We need the deck of an unmanned survey boat, 100 a year. It closes the hull and carries the hatch lid and fittings, outdoors in sun and spray.

Datum: seam plane on the centreline; x port, y aft, z up. The hull's flat flange lies at z 0, 14 mm wide, from y −798 to 347 and 744 mm across at most. It has 4 mm dowels at y −790 and 340.

These lift out upward: four bottles as a 214 mm square block with 32 mm corner radii, centred on y −50, with caps reaching z 103; a battery 216 × 54 mm centred on y 112; and an equipment tray, from y 144 to 194. Only the tray's upright plate, at y 192 to 194, is 222 mm wide; a board on it reaches x 103 at y 184, and its foot is 192 mm wide. Bottles and electronics are in separate compartments, parted at y 73 to 79. One lid covers both; its cable passes the deck at x 118, y 160, in a grommet that takes a 10 mm hole.

The bow handle has M6 bolts at y −476, x ±89 and ±107, and may be jerked with 600 N. Their nuts sit in an aluminium plate, 238 × 40 × 4 mm, bonded under the deck. The lid's hinges take M4 bolts at y 274, x ±28 and ±72.

At this size and volume I form the deck from ASA sheet, which stands sunlight, over one male tool. A router then trims it and cuts the openings. The wall is 4 mm, and the flange follows the hull's.

The foredeck is 27 mm above the seam. A coaming rises to a shoulder at 70 mm, where the lid's gasket lies. Inside that a rim stands at 85 mm, so water that passes the gasket must still climb 15 mm.

Two openings keep the compartments apart. The one over the bottles is about 258 × 269 mm; the one over battery and tray is 226 × 117 mm, 2 mm wider than the tray on each side, though its 9 mm corner radii leave only about 1 mm beside the aft edge of the tray's upright plate. To port, a land for the lid cable's grommet juts into it as far as x 98, which clears the tray's foot by 2 mm. A 22 mm bar stays between them and gives a cabin cover a land to seal on.

The dowel holes are 4.3 mm. The handle's holes are 8.3 mm, so a sleeve round each bolt can take the tightening load off the plastic.

The model, in CadQuery:

```python
"""Deck."""

import cadquery as cq

SIDES = (1, -1)  # port, starboard
CLEAR = {3: 3.4, 4: 4.5, 5: 5.5, 6: 6.6}  # ISO 273 clearance holes
INSERT_HOLE = 5  # for M4 heat-set inserts
DECK_WALL = 4
FLANGE = 14
SEAM_DOWELS = [(0, -790), (0, 340)]  # they locate the deck on the hull, under the rub strip
FOREDECK_Z = 27
SHOULDER_Z = 70
RIM_Z = 85
BOW = [(0, -784), (56, -782), (113, -735), (162, -635), (202, -510), (225, -380), (229, -260)]
SHEER = [*BOW, (229, -195), (238, -165), (290, -95), (345, -22), (358, 20), (358, 130), (358, 215), (350, 250), (300, 280), (235, 315), (130, 332), (0, 333)]
BEVEL = [(0, -748, 27), (44, -746, 27), (90, -706, 27), (134, -615, 27), (174, -500, 27), (196, -380, 27), (207, -262, 25), (216, -192, 18), (228, -152, 13), (275, -85, 13),
         (330, -12, 12), (341, 24, 12), (342, 130, 12), (341, 208, 12), (335, 238, 12), (292, 265, 14), (230, 304, 18), (128, 324, 20), (0, 325, 20)]
COAMING_FOOT = [(0, -368, 27), (35, -367, 27), (75, -362, 27), (115, -350, 27), (155, -328, 27), (182, -290, 27), (193, -240, 29), (200, -185, 28), (207, -130, 25), (215, -70, 24),
                (219, -5, 23), (220, 45, 23), (220, 115, 23), (221, 190, 23), (242, 232, 22), (240, 270, 24), (208, 297, 30), (124, 317, 36), (0, 318, 36)]
SHOULDER = [(0, -253), (24, -253), (50, -249), (78, -238), (106, -220), (129, -194), (147, -162), (159, -125), (165, -85), (169, -40),
            (171, 5), (171, 52), (171, 115), (172, 185), (190, 228), (190, 268), (168, 290), (100, 296), (0, 296)]
HATCH = [(0, -228), (22, -228), (45, -224), (68, -215), (91, -200), (110, -178), (125, -150), (136, -118), (142, -80), (146, -40),
         (148, 5), (148, 50), (148, 105), (148, 155), (148, 198), (142, 228), (106, 234), (50, 234), (0, 234)]
DECK_BLENDS = (16, 18, 8, 6, 8)
OPENING_IN, OPENING_AFT, OPENING_R = 19, 60, 46  # opening over the hold, inside the hatch line
SERVICE_L, SERVICE_Y, SERVICE_R = 226, (82, 199), 9  # opening over the stern cabin: battery and equipment tray lift straight out of it
COVER_LAP = 14
COVER_SCREWS = [(x, y + COVER_LAP / 2) for y in (SERVICE_Y[1], OPENING_AFT) for x in (-95, 0, 95)]
GROMMET = (118, 160)
GROMMET_LAND = 20
HANDLE_Y = -476
HANDLE_SPAN = 196
HANDLE_BOLTS = [(s * HANDLE_SPAN / 2 + t * 9, 0) for s in SIDES for t in SIDES]
SLEEVE_HOLE = 8.3
SONAR_X = 156
SONAR_Y = -414
POD_Y = -318
ANTENNA_X = 211
ANTENNA_Y = 258
LATCHES = [(182.5, -105), (191, 128)]  # both at one height on the coaming
SWITCH, CHARGE_SOCKET = (-167, 255), (167, 255)
HINGE_X = 50
HINGE_Y = 274
FOOT_BOLTS = 22
STAY_DECK_X = 121
STAY_DECK_Y = 53
DOWEL = 4


def around(points):
    return zip(points[-1:] + points[:-1], points, points[1:] + points[:1])


def heading(a, b, c):
    return (b - a).normalized() + (c - b).normalized()


def line(half, z=None, out=0):
    """The control points of a whole line of the plan, moved outward by "out"."""
    side = [cq.Vector(p[0], p[1], p[2] if z is None else z) for p in half]
    whole = side + [cq.Vector(-p.x, p.y, p.z) for p in side[-2:0:-1]]
    finer = [q for a, b, c in around(whole) for q in ((a + b * 6 + c) / 8, (b + c) / 2)]
    return [b + heading(a, b, c).cross(cq.Vector(0, 0, 1)).normalized() * out for a, b, c in around(finer)]


def fair(points):
    through = [(a + b * 4 + c) / 6 for a, b, c in around(points)]
    return cq.Wire.assembleEdges([cq.Edge.makeSpline(through, periodic=True, parameters=list(range(len(points) + 1)))])


def loft_sides(sections, ruled=False):
    """The faces of a loft without its flat ends."""
    return [face for face in cq.Solid.makeLoft(sections, ruled).Faces() if face.geomType() != "PLANE"]


def skin(lines, blends, wall=0):
    """A solid lofted from line to line with each crease rounded, and flat beyond the last crease. With wall: the room inside it."""
    def section(points, ways):
        return [b - heading(a, b, c).cross(way).normalized() * wall for (a, b, c), way in zip(around(points), ways)]

    ways = [b - a for a, b in zip(*lines[:2])]
    edge = fair([p + way * ((lines[0][0].z - p.z) / way.z) for p, way in zip(section(lines[0], ways), ways)])
    faces = [cq.Face.makeFromWires(edge)]
    for before, crease, after, blend in zip(lines, lines[1:], lines[2:], blends):
        ends = [[p + (q - p) * min(blend / (q - p).cross(heading(a, p, c).normalized()).Length, 0.45) for (a, p, c), q in zip(around(crease), other)] for other in (before, after)]
        turns = list(zip(ends[0], crease, ends[1]))
        sections = [fair(section([a * (1 - t) ** 2 + b * 2 * t * (1 - t) + c * t * t for a, b, c in turns], [(b - a) * (1 - t) + (c - b) * t for a, b, c in turns]))
                    for t in (0, 0.25, 0.5, 0.75, 1)]
        faces += loft_sides([edge, sections[0]], ruled=True) + loft_sides(sections)
        edge = sections[-1]
    return cq.Solid.makeSolid(cq.Shell.makeShell([*faces, cq.Face.makeFromWires(edge)])).fix()


def deck_skin(wall=0):
    lines = [line(SHEER, 0), line(BEVEL), line(COAMING_FOOT), line(SHOULDER, SHOULDER_Z), line(HATCH, SHOULDER_Z, -3), line(HATCH, RIM_Z, -13), line(HATCH, RIM_Z, -31)]
    return skin(lines, DECK_BLENDS, wall)


outside = deck_skin()


def seat(x, y):
    """The plane on the deck's outside over (x, y); its x points up the slope."""
    upright = cq.Edge.makeLine(cq.Vector(x, y, -1), cq.Vector(x, y, RIM_Z + 10))
    top = max(upright.intersect(outside).Vertices(), key=lambda v: v.Z)
    point = top.Center()
    normal = min(outside.Faces(), key=lambda f: f.distance(top)).normalAt(point)
    return cq.Plane(point, normal.cross(cq.Vector(0, 0, 1)).cross(normal), normal)


def latch_seats():
    return [seat(s * x, y) for s in SIDES for x, y in LATCHES]


def antenna_seats():
    return [seat(s * ANTENNA_X, ANTENNA_Y) for s in SIDES]


def pod_seat(y=0):
    front = seat(1, POD_Y)
    plane = cq.Plane((0, POD_Y, front.origin.z), (1, 0, 0), (0, front.zDir.y, front.zDir.z))
    return cq.Plane(plane.toWorldCoords((0, y, 0)), plane.xDir, plane.zDir)


def service_opening():
    return (
        cq.Sketch()
        .push([(0, sum(SERVICE_Y) / 2)])
        .rect(SERVICE_L, SERVICE_Y[1] - SERVICE_Y[0])
        .reset()
        .push([GROMMET])
        .circle(GROMMET_LAND, mode="s")
        .reset()
        .vertices()
        .fillet(SERVICE_R)
        .reset()
    )


def hold_opening():
    """The hatch line moved inward, cut straight across aft, with an arc tangent to both at each corner."""
    outline = fair(line(HATCH, 0, -OPENING_IN)).Edges()[0]

    def arc_centre(u):
        inward = cq.Vector(0, 0, 1).cross(outline.tangentAt(u, mode="parameter"))
        return outline.positionAt(u, mode="parameter") + inward * OPENING_R

    low, high = 16, 24  # spline parameters on the port side, before and after the corner arc's start
    for _ in range(50):
        u = (low + high) / 2
        if arc_centre(u).y < OPENING_AFT - OPENING_R:
            low = u
        else:
            high = u

    side = outline.trim(-u, u)  # from starboard round the bow end to port
    x = arc_centre(u).x
    port, starboard = cq.Vector(x, OPENING_AFT, 0), cq.Vector(-x, OPENING_AFT, 0)
    wire = cq.Wire.assembleEdges([
        side,
        cq.Edge.makeTangentArc(side.endPoint(), outline.tangentAt(u, mode="parameter"), port),
        cq.Edge.makeLine(port, starboard),
        cq.Edge.makeTangentArc(starboard, cq.Vector(-1, 0, 0), side.startPoint()),
    ])
    return cq.Sketch().face(wire)


def opening_cutter(sketch):
    return cq.Workplane("XY", origin=(0, 0, RIM_Z - DECK_WALL - 1)).placeSketch(sketch).extrude(DECK_WALL + 2)


def level(x, y, z):
    return cq.Plane((x, y, z))


def deck_holes():
    return [*((level(x, HANDLE_Y, FOREDECK_Z), SLEEVE_HOLE) for x, _ in HANDLE_BOLTS), *((level(s * SONAR_X, SONAR_Y, FOREDECK_Z), 12.2) for s in SIDES),
            *((plane, CLEAR[5]) for plane in latch_seats()), *((plane, 16.25) for plane in antenna_seats()),
            *((level(*at, SHOULDER_Z), 16.25) for at in (SWITCH, CHARGE_SOCKET)),
            *((level(s * HINGE_X + t * FOOT_BOLTS, HINGE_Y, SHOULDER_Z), CLEAR[4]) for s in SIDES for t in SIDES),
            *((level(*at, RIM_Z), INSERT_HOLE) for at in COVER_SCREWS), (level(*GROMMET, RIM_Z), 10), *((level(*at, DECK_WALL), DOWEL + 0.3) for at in SEAM_DOWELS),
            *((level(s * STAY_DECK_X, STAY_DECK_Y, RIM_Z), 3.2) for s in SIDES), (pod_seat(16), 19)]


def drills(holes):
    return cq.Compound.makeCompound([cq.Solid.makeCylinder(d / 2, 10, plane.toWorldCoords((0, 0, -8)), plane.zDir) for plane, d in holes])


flange = cq.Solid.extrudeLinear(fair(line(SHEER, 0, FLANGE)), [], cq.Vector(0, 0, DECK_WALL))

result = (
    cq.Workplane(obj=flange)
    .union(cq.Workplane(obj=outside))
    .cut(cq.Workplane(obj=deck_skin(DECK_WALL)))
    .cut(opening_cutter(hold_opening()))
    .cut(opening_cutter(service_opening()))
    .cut(drills(deck_holes()))
)
```
